- Closes the low front of a driverless forklift round its drive wheel and castors, and lets three safety scanners see out.
- Datum: x from the centre, y from the bulkhead's back (front is negative), z from the floor.
- Bulkhead edges at x = ±467, y -15 to 0, with M6 threads at y = -7.5, z = 80 and 175.
- Deck underside at z = 205. Four lugs under it have M6 threads at z = 190: two at the sides, y = -220, with their faces at x = ±467, and two in front, x = ±58, with their faces at y = -455.
- The front scanner stands at x = 0, y = -407, the others at x = ±365, y = -355. All look out level at about z = 96.
- A light strip runs round each front corner at z = 158, from x = 150 to y = -142, under a lens 38 mm high.
- Keep at least 40 mm off the floor, for dock plates. 12 a year.

One strip of 5 mm S235 wraps the whole front, so no joint lies in a scanner's view. Nearly all cutting is done flat, by laser; then the strip gets four bends: two large corners of 152 mm radius and two slight ones of 400 mm in front. No press tool is needed for twelve a year.

The skirt runs from z = 50 to 204, which clears dock plates below and leaves 1 mm under the deck.

The scanner slots are 36 mm high round z = 96. The front one is 600 mm wide, and one more runs round each corner to y = -170. Only a 12 mm post stands between neighbouring slots: enough to join the strip's upper and lower parts, and narrow enough to hide little.

The light slots are 18 mm high, so the 38 mm lens has 10 mm of steel above and below to be taped to. Eight 6.6 mm holes meet the threads in bulkhead and lugs.

The model, in build123d:

```python
"""Skirt."""

import math
from build123d import *

SIDES = (-1, 1)
UP = (0, 0, 1)
FRONT = (0, -1, 0)
UNDER = (Align.CENTER, Align.CENTER, Align.MAX)
CLEAR = {3: 3.4, 4: 4.5, 5: 5.5, 6: 6.6, 8: 9, 10: 11, 12: 13.5, 16: 17.5}
BULKHEAD_T = 15
FACE_Y = -BULKHEAD_T
DECK_Z = 205
SKIRT_Z, SKIRT_T, SKIRT_HALF, SKIRT_FRONT = 50, 5, 467, -455
SKIRT_CORNER, SKIRT_KNUCKLE = (SKIRT_HALF, -402, 152), (100, SKIRT_FRONT, 400)
LENS_Z = 158
LENS_X = 138
LENS_Y = -130
LENS_LAP = 12
LED_SLOT = 18
SCAN_SLOT_Z, SCAN_SLOT_H, SCAN_SLOT_X, SCAN_POST, SCAN_SLOT_Y = 96, 36, 300, 12, -170
SKIRT_LUG, SKIRT_LUG_X, SKIRT_LUG_Y = (30, 25, 25), 58, -220


def facing(way, *points):
    """Places on a face that looks that way."""
    return [Plane(p, z_dir=way).location for p in points]


def lifted(places, by):
    return [p * Pos(0, 0, by) for p in places]


def bore(places, d, depth):
    with Locations(*places):
        Cylinder(d / 2, depth, align=UNDER, mode=Mode.SUBTRACT)


def outline(*points):
    """A face through corners (u, v), or (u, v, radius) where one is rounded."""
    area = sum(a[0] * b[1] - b[0] * a[1] for a, b in zip(points, points[1:] + points[:1]))
    with BuildSketch() as face:
        Polygon(*(p[:2] for p in points[:: 1 if area > 0 else -1]), align=None)
        for p in points:
            if len(p) == 3:
                fillet(face.vertices().sort_by_distance((*p[:2], 0))[0], p[2])
    return face.sketch


def beside(path, by):
    """The path's corners moved to its left, their radii changed to match."""
    ways = [(Vector(b[:2]) - Vector(a[:2])).normalized() for a, b in zip(path, path[1:])]
    moved = []
    for p, a, b in zip(path, ways[:1] + ways, ways + ways[-1:]):
        at = Vector(p[:2]) + Vector(-a.Y - b.Y, a.X + b.X) * by / (1 + a.dot(b))
        moved.append((at.X, at.Y, *(r - math.copysign(1, a.cross(b).Z) * by for r in p[2:])))
    return moved


def band(path, near, far):
    """The section of a bent sheet, between two distances to the left of its path."""
    return outline(*beside(path, near), *beside(path, far)[::-1])


def on_skirt(x):
    """The point of the skirt's inner face on its slanted run."""
    (x0, y0, _), (x1, y1, _) = SKIRT_KNUCKLE, SKIRT_CORNER
    return x, y0 + (abs(x) - x0) * (y1 - y0) / (x1 - x0)


def mirrored(path):
    return [(-p[0], *p[1:]) for p in path[::-1]]


SKIRT_PATH = [(SKIRT_HALF, 0), SKIRT_CORNER, SKIRT_KNUCKLE, *mirrored([(SKIRT_HALF, 0), SKIRT_CORNER, SKIRT_KNUCKLE])]
CORNER_SLOT = [(SKIRT_HALF, SCAN_SLOT_Y), SKIRT_CORNER, on_skirt(SCAN_SLOT_X + SCAN_POST)]  # through it the scanner in the corner looks ahead, sideways and back


def lamp_path(short=0):
    return [(SKIRT_HALF, LENS_Y - short), SKIRT_CORNER, on_skirt(LENS_X + short)]


SKIRT_HOLES = [p for s in SIDES for p in facing((s, 0, 0), *((s * SKIRT_HALF, FACE_Y / 2, z) for z in (80, 175)))]
SKIRT_LUGS = [Plane((x, y, DECK_Z - SKIRT_LUG[0] / 2), x_dir=UP, z_dir=way).location
              for x, y, way in [*((s * SKIRT_HALF, SKIRT_LUG_Y, (s, 0, 0)) for s in SIDES), *((s * SKIRT_LUG_X, SKIRT_FRONT, FRONT) for s in SIDES)]]

with BuildPart() as skirt:
    with BuildSketch(Plane.XY.offset(SKIRT_Z)):
        add(band(SKIRT_PATH, 0, SKIRT_T))
    extrude(amount=DECK_Z - 1 - SKIRT_Z)
    with BuildSketch(Plane.XY.offset(LENS_Z)):
        add(band(lamp_path(LENS_LAP), -1, SKIRT_T + 1))
        add(band(mirrored(lamp_path(LENS_LAP)), -1, SKIRT_T + 1))
    extrude(amount=LED_SLOT / 2, both=True, mode=Mode.SUBTRACT)
    with BuildSketch(Plane.XY.offset(SCAN_SLOT_Z)):
        add(band([on_skirt(SCAN_SLOT_X), *SKIRT_PATH[2:4], on_skirt(-SCAN_SLOT_X)], -1, SKIRT_T + 1))
        add(band(CORNER_SLOT, -1, SKIRT_T + 1))
        add(band(mirrored(CORNER_SLOT), -1, SKIRT_T + 1))
    extrude(amount=SCAN_SLOT_H / 2, both=True, mode=Mode.SUBTRACT)
    bore(lifted(SKIRT_HOLES + SKIRT_LUGS, SKIRT_T), CLEAR[6], SKIRT_T)

result = skirt.part
```
